Design the wall plate that carries a whole pod-opening port (under 70 kg). Datum: its wall face, centreline and floor.

- Tool wall: M8 at x ±222, z 140, 700, 1345, adjustable ±10 in height. The wall is open 420 wide from z 100 to 1300; outside that opening nothing may project behind.
- Door 380 × 309, R24, centred at z 1066.5, air gap 2; a 408 × 357 frame sits 2.5 deep round it.
- Arms 12 mm wide at x ±110 sweep z 247 to 743, with cables on their outer side.
- Lift rails at x ±60, 500 long, centred at z 490, M4 every 60; they must be parallel.
- Gussets at x ±165: M6 at z 120, 210, 642, 732.
- Edge bars at x ±224: M5 at z 190, 420, 650, 780, 950, 1120, 1290.
- Sockets need 82 × 88 at x 95, z 160.
- Lift screw: M6 at x ±12, z 230, 266, and 5 mm dowels at x ±14, z 248; its top bearing M5 at x ±12, z 739.
- Lift stops: M5 at x ±52, ±68, z 234, 746. Cable chain: M5 at x 141, z 488, 503.
- Light-beam heads, 10 wide and 3.5 thick, lie in the wall face at x 0, ±75, above and below the door: M3 at z 899, 1234, leads through the plate at z 838, 1263.

Covers leave 466 of width and end at z 1377, with R10 inside corners. The lift pushes 750 N at most. 400 a year.

Stiffness and flatness at low weight decide this piece. I take 10 mm aluminium 6061: about 12 kg, where steel of that thickness would be 34 kg, about half the port's allowance. Precision-milled plate is flat enough for the rails as bought, so the work is routing, drilling and tapping, then anodising.

The outline is 465 wide, from z 83 to 1376, with R10 corners; square ones would hit the cover's rounded shoulders. The door opening is 384 × 313. The arm slots run from x 101 to 133 and z 240 to 748, which leaves 17 mm outside each arm for cables.

Screws for gussets and edge bars come from behind and are countersunk, so the wall face stays clear. The M8 holes are slots with 20 mm between centres. Three dowel holes lie beside one lift rail: that rail is pushed against the dowels, and the other is aligned to it.

The model, in build123d:

```python
"""Port plate."""

from functools import cache
from build123d import *

SIDES = (-1, 1)
X, Y, Z = Vector(1, 0, 0), Vector(0, 1, 0), Vector(0, 0, 1)
CLEAR = {3: 3.4, 4: 4.5, 5: 5.5, 6: 6.6, 8: 9}  # ISO 273 medium
PRESS = 0.02  # holes for dowels are reamed so much under to press, and over to slip
SUNK_HEAD = 2.24  # ISO 10642 head, in thread diameters
SEAT_PLAY = 0.2  # round a piece that lies in a milled seat
LOAD_Z, LEVELLING = 900, 10  # the castors' stems and the slots for the tool's bolts set it so far up or down
DOOR_RISE = 166.5
DOOR_Z = LOAD_Z + DOOR_RISE
COVER_SCREW_X = 224
LAMP_Z = 1310
POD_SENSORS = [(s * 152, 1264) for s in SIDES]
POD_SENSOR_ROLL = 15
SENSOR_BLOCK_SCREWS = [(s * 10, 11.5) for s in SIDES]
LOWER_SCREWS = [(s * COVER_SCREW_X, 112) for s in SIDES]
BASE_Z, BASE_T = 92, 8
PLATE_W, PLATE_T, PLATE_Z, PLATE_R = 465, 10, (83, 1376), 10
PLATE_Y = -PLATE_T
WALL_OPENING, WALL_LAND = 420, 12  # the tool's wall is open so wide from z 100 to 1300, and all that reaches behind y = 0 passes inside
TOOL_BOLTS = [(s * (WALL_OPENING / 2 + WALL_LAND), z) for s in SIDES for z in (140, 700, 1345)]  # M8 to the tool wall (SEMI E63)
DOOR_W, DOOR_H, DOOR_R, DOOR_GAP = 380, 309, 24, 2
FRAME_W = 408
FRAME_H = 357
FRAME_R = 8
FRAME_SINK = 2.5
FRAME_SCREW_Z = 162
FRAME_TOP_SCREWS = [(s * 90, FRAME_SCREW_Z) for s in SIDES]
FRAME_SCREWS = {6: [(s * 182, -FRAME_SCREW_Z) for s in SIDES], 4: [(s * 158, -FRAME_SCREW_Z) for s in SIDES] + FRAME_TOP_SCREWS}
APRON_SCREWS = [(s * 166, 863) for s in SIDES]
BEAM_X = (-75, 0, 75)
BEAM = (10, 16, 3.5)
BEAM_HOLE = 11
LEAD_SLOT_Z, LEAD_SLOT = (838, 1263), (14, 3.5)  # the beam heads' leads come through the plate here
POSTS = {"Post": ((722, 1324), range(780, 1291, 170)), "Lower post": ((162, 678), range(190, 651, 230))}  # ends and screws, between the tool's bolts
GUSSET_X = 165
GUSSET_BACK = (20, 110)
ARM_SLOT = (101, 133, 240, 748, 7)
LAMP_SCREWS = [(s * 144, 0) for s in SIDES]
SOCKETS_AT = (95, 160)
SOCKET_WINDOW = (82, 88, 7)
SOCKET_SCREWS = [(a * 50, b * 44) for a in SIDES for b in SIDES]
PLATE_EARTH = (90, 224)
OVERTRAVEL = 2  # the stops of the shut door and of the lift stand so far past the taught places
SENSOR_HOLES = [(s * 9.5, 0) for s in SIDES]
DATUM_PIN = (3, 8)
LIFT_Z = 670
LIFT_STROKE = 360
LIFT_RAIL_X = 60
LIFT_RAIL_Z = 490
LIFT_RAIL = (15, 15, 500)
LIFT_RAIL_HOLES = range(-240, 241, 60)
LIFT_DATUMS = [(-(LIFT_RAIL[0] + DATUM_PIN[0]) / 2, y) for y in (-210, -30, 210)]
LIFT_BASE_H = 128
LIFT_STOP, LIFT_STOP_SCREWS, LIFT_PAD_T = (30, 10), [(s * 8, 0) for s in SIDES], 5
LIFT_RANGE = (-OVERTRAVEL, LIFT_STROKE + OVERTRAVEL)
LIFT_STOPS = [(s * LIFT_RAIL_X, LIFT_Z - drop - v * (LIFT_BASE_H / 2 + LIFT_PAD_T + LIFT_STOP[1] / 2)) for drop, v in zip(LIFT_RANGE, SIDES) for s in SIDES]
BALL_Z = (280, 738)
SERVO_Z = 216
HOUSING_SCREWS, HOUSING_DOWELS, HOUSING_DOWEL = [(s * 12, z) for s in SIDES for z in (14, 50)], [(s * 14, 32) for s in SIDES], (5, 16)
TOP_SCREWS = [(s * 12, 1) for s in SIDES]
CHAIN_X = 141
LINK_PITCH = 26
STRAIGHT_LINKS = 7
ANCHOR_SCREWS = [(0, 0), (0, 15)]
ANCHOR_Z = LIFT_Z - STRAIGHT_LINKS * LINK_PITCH
DOCK_BASE_Z = 762
DOCK_BASE_T = 10
DRIVE_SCREWS = [(s * 186, z) for s in SIDES for z in (190, 430, 670)]
CUT = Mode.SUBTRACT


def at(point, way=Z, x=None):
    """A place whose z points along way."""
    return Plane(origin=point, x_dir=x or (Y if abs(Vector(way).X) > 0.99 else X - Vector(way) * Vector(way).X), z_dir=way).location


def on_y(points, y):
    return [(x, y, z) for x, z in points]


def rect(u0, u1, v0, v1, r=0):
    return [(u0, v0, r), (u1, v0, r), (u1, v1, r), (u0, v1, r)]


def shifted(corners, du, dv):
    return [(c[0] + du, c[1] + dv, *c[2:]) for c in corners]


def centred(w, h, r=0):
    return rect(-w / 2, w / 2, -h / 2, h / 2, r)


def inset(corners, d, closed=True):
    """The same run of corners, d to its left."""
    out, n = [], len(corners)
    for k, c in enumerate(corners):
        p = Vector(*c[:2])
        a, b = p - Vector(*corners[k - 1][:2]), Vector(*corners[(k + 1) % n][:2]) - p
        if not closed:
            a, b = (b if k == 0 else a), (a if k == n - 1 else b)
        a, b = a.normalized(), b.normalized()
        q = p + Z.cross(a + b) * (d / (1 + a.dot(b)))
        r = c[2] if len(c) > 2 else 0
        out.append((q.X, q.Y, r and r - (d if a.cross(b).Z > 0 else -d)))
    return out


def outline(corners):
    """A sketch through corners (u, v) or (u, v, radius)."""
    with BuildSketch() as sketch:
        Polygon(*[c[:2] for c in corners], align=None)
        for c in corners:
            if len(c) > 2 and c[2]:
                fillet(sketch.vertices().sort_by_distance(c[:2])[0], c[2])
    return sketch.sketch


def across(axis, level):
    """The plane across an axis; it takes (y, z), (x, z) or (x, y)."""
    return Plane.YZ.offset(level) if axis == X else Plane.XZ.offset(-level) if axis == Y else Plane.XY.offset(level)


def prism(axis, corners, start, end, mode=Mode.ADD):
    extrude(across(axis, start) * outline(corners), amount=end - start, dir=axis, mode=mode)


def rod(points, way, d, length, mode=Mode.ADD):
    with Locations(*[at(p, way) for p in points]):
        Cylinder(d / 2, length, align=(Align.CENTER, Align.CENTER, Align.MIN), mode=mode)


def drill(points, way, d, depth):
    rod(points, way, d, depth, CUT)


def tap_through(points, way, m, depth):
    drill(points, way, m, depth)


def sink(points, way, m, depth):
    """Clearance holes, countersunk for ISO 10642."""
    with Locations(*[at(p, -way) for p in points]):
        CounterSinkHole(CLEAR[m] / 2, SUNK_HEAD * m / 2, depth, 90)


BEAMS = [at((x, 0, DOOR_Z + s * (DOOR_H / 2 + DOOR_GAP)), Y, X * -s) for x in BEAM_X for s in SIDES]
LIFT_SENSORS = [at((0, PLATE_Y, LIFT_Z - drop), -Y) for drop in (0, LIFT_STROKE)]
SENSOR_BLOCKS = [Pos(p) * Rot(0, s * POD_SENSOR_ROLL, 0) for s, p in zip(SIDES, on_y(POD_SENSORS, PLATE_Y))]
DOOR_FACE, FRAME_FACE = centred(DOOR_W, DOOR_H, DOOR_R), centred(FRAME_W, FRAME_H, FRAME_R)


def spots(places, points):
    """Points of a piece, at each of its places."""
    return [(place * Pos(p)).position for place in places for p in points]


@cache
def make_port_plate():
    gusset_z = [z for d in GUSSET_BACK for z in (BASE_Z + BASE_T + d, DOCK_BASE_Z - DOCK_BASE_T - d)]
    with BuildPart() as plate:
        prism(Y, rect(-PLATE_W / 2, PLATE_W / 2, *PLATE_Z, PLATE_R), PLATE_Y, 0)
        prism(Y, shifted(inset(DOOR_FACE, -DOOR_GAP), 0, DOOR_Z), PLATE_Y, 0, CUT)
        prism(Y, shifted(inset(FRAME_FACE, -SEAT_PLAY), 0, DOOR_Z), PLATE_Y, PLATE_Y + FRAME_SINK, CUT)
        prism(Y, shifted(centred(*SOCKET_WINDOW), *SOCKETS_AT), PLATE_Y, 0, CUT)
        for s in SIDES:
            prism(Y, rect(s * ARM_SLOT[0], s * ARM_SLOT[1], *ARM_SLOT[2:]), PLATE_Y, 0, CUT)
        for x in BEAM_X:
            half = BEAM[0] / 2 + SEAT_PLAY
            prism(Y, rect(x - half, x + half, *LEAD_SLOT_Z), -BEAM[2], 0, CUT)
            for z in LEAD_SLOT_Z:
                prism(Y, shifted(centred(2 * half, *LEAD_SLOT), x, z), PLATE_Y, 0, CUT)
        with BuildSketch(across(Y, 0)):
            with Locations(*TOOL_BOLTS):
                SlotCenterToCenter(2 * LEVELLING, CLEAR[8], rotation=90)
        extrude(amount=PLATE_T, dir=-Y, mode=CUT)
        drill(on_y(shifted(LIFT_DATUMS, LIFT_RAIL_X, LIFT_RAIL_Z), 0), -Y, DATUM_PIN[0] - PRESS, PLATE_T)
        drill(on_y(shifted(HOUSING_DOWELS, 0, SERVO_Z), 0), -Y, HOUSING_DOWEL[0] + PRESS, PLATE_T)
        sink(on_y([(s * GUSSET_X, z) for s in SIDES for z in gusset_z] + shifted(HOUSING_SCREWS, 0, SERVO_Z), 0), -Y, 6, PLATE_T)
        sink(on_y([(s * COVER_SCREW_X, z) for s in SIDES for span, heights in POSTS.values() for z in heights] + shifted(TOP_SCREWS, 0, BALL_Z[1]) + shifted(ANCHOR_SCREWS, CHAIN_X, ANCHOR_Z), 0), -Y, 5, PLATE_T)
        sink(on_y([p for stop in LIFT_STOPS for p in shifted(LIFT_STOP_SCREWS, *stop)], 0), -Y, 5, PLATE_T)
        sink(spots(SENSOR_BLOCKS, on_y(SENSOR_BLOCK_SCREWS, PLATE_T)), -Y, 5, PLATE_T)
        tap_through(on_y(shifted(FRAME_SCREWS[6], 0, DOOR_Z), 0), -Y, 6, PLATE_T)
        rail_holes = [(s * LIFT_RAIL_X, LIFT_RAIL_Z + z) for s in SIDES for z in LIFT_RAIL_HOLES]
        tap_through(on_y(shifted(FRAME_SCREWS[4], 0, DOOR_Z) + rail_holes + DRIVE_SCREWS + APRON_SCREWS + LOWER_SCREWS + shifted(SOCKET_SCREWS, *SOCKETS_AT) + [PLATE_EARTH], 0), -Y, 4, PLATE_T)
        tap_through(spots(LIFT_SENSORS, SENSOR_HOLES) + spots(BEAMS, [(0, BEAM_HOLE, PLATE_Y)]) + on_y(shifted(LAMP_SCREWS, 0, LAMP_Z), PLATE_Y), Y, 3, PLATE_T)
    return plate.part


result = make_port_plate()
```
